Between a motor hub and a cam that do not quite share an axis, we need a ring that passes torque and slides both ways. Let z = 0 be the hub collar's face. The cam's face is at z = 4 with hub, ring and cam pushed together; the circlip that holds the hub to the cam leaves 0.2 mm of end play.

The hub has two slots along y, 8 ± 0.011 wide and 4 deep, open outward, in a 44 mm collar. The cam has two along x, 8 ± 0.011 wide and 6 deep, with flat flanks out to radius 22. A 26 mm sleeve passes through the middle, up to 0.3 mm off centre. The cam's pocket is 52 across.

Torque reaches 10 N m, at 2,000 rpm, in grease, between steel faces. The whole coupling may add at most 25 seconds of arc at the output, behind a 50:1 gear. Quantity: 3,000 a year.

The ring rubs on steel at every turn, so it is phosphor bronze, turned from tube, with a pair of lugs milled on each face at right angles.

The body is 4 mm thick and fills the space between hub and cam but for the end play, which keeps it from being pinched. It is 44 outside and 32 inside, which leaves 3 mm around the sleeve. Lugs are 3.5 mm high, so they end inside the hub's 4 mm collar.

They are 7.97 wide, held to ±0.011. With the slots' own band, play is 0.008 to 0.052 mm, so the coupling always slides. At worst it gives 2 × 0.052/22/50 rad, or 20 seconds at the output.

At 10 N m each lug carries 10,000/38 = 260 N on about 6 × 3 mm, or 15 MPa. The lug tips have 0.5 mm chamfers to lead them into the slots.

CAD program (build123d, mm):

```python
"""Slider. The Oldham ring: lugs along y for the hub, lugs along x for the cam."""

import math
from build123d import *

EDGE = 0.5  # chamfer of outer edges and lead-ins
BREAK = 0.3  # chamfer of small edges
COLLAR_D = 44
SLIDER_BORE, SLIDER_T = 32, 4
SLOT_W = 8
LUG_H, LUG_PLAY = 3.5, 0.03  # the play comes to 11 seconds of backlash at the output, and to 20 at the ends of the flanks' bands
UP = (Align.CENTER, Align.CENTER, Align.MIN)
DOWN = (Align.CENTER, Align.CENTER, Align.MAX)


def outline(corners):
    """The points of a half section, from corners (radius, z) or (radius, z, chamfer)."""
    points = []
    for before, (r, z, *cut), after in zip(corners[-1:] + corners, corners, corners[1:] + corners[:1]):
        for other in (before, after) if cut else ():
            step = cut[0] / math.dist((r, z), other[:2])
            points.append((r + (other[0] - r) * step, z + (other[1] - z) * step))
        if not cut:
            points.append((r, z))
    return points


def half_section(corners, rounds=()):
    """rounds: (corner, radius) for the corners that are rounded."""
    with BuildSketch(Plane.XZ) as section:
        with BuildLine():
            Polyline(*outline(corners), close=True)
        make_face()
        for corner, radius in rounds:
            fillet(section.vertices().sort_by_distance(corner)[0], radius)
    return section.sketch


with BuildPart() as slider:
    Cylinder(COLLAR_D / 2, SLIDER_T, align=UP)
    Box(SLOT_W - LUG_PLAY, COLLAR_D, LUG_H, align=DOWN)
    with Locations((0, 0, SLIDER_T)):
        Box(COLLAR_D, SLOT_W - LUG_PLAY, LUG_H, align=UP)
    levels = slider.edges().group_by(Axis.Z)
    chamfer(levels[0].filter_by(Axis.Y) + levels[-1].filter_by(Axis.X), EDGE)
    low, high = -LUG_H, SLIDER_T + LUG_H
    revolve(half_section([(SLIDER_BORE / 2, low, BREAK), (COLLAR_D / 2, low, BREAK), (COLLAR_D / 2, high, BREAK), (SLIDER_BORE / 2, high, BREAK)]), Axis.Z, mode=Mode.INTERSECT)

result = slider.part
```
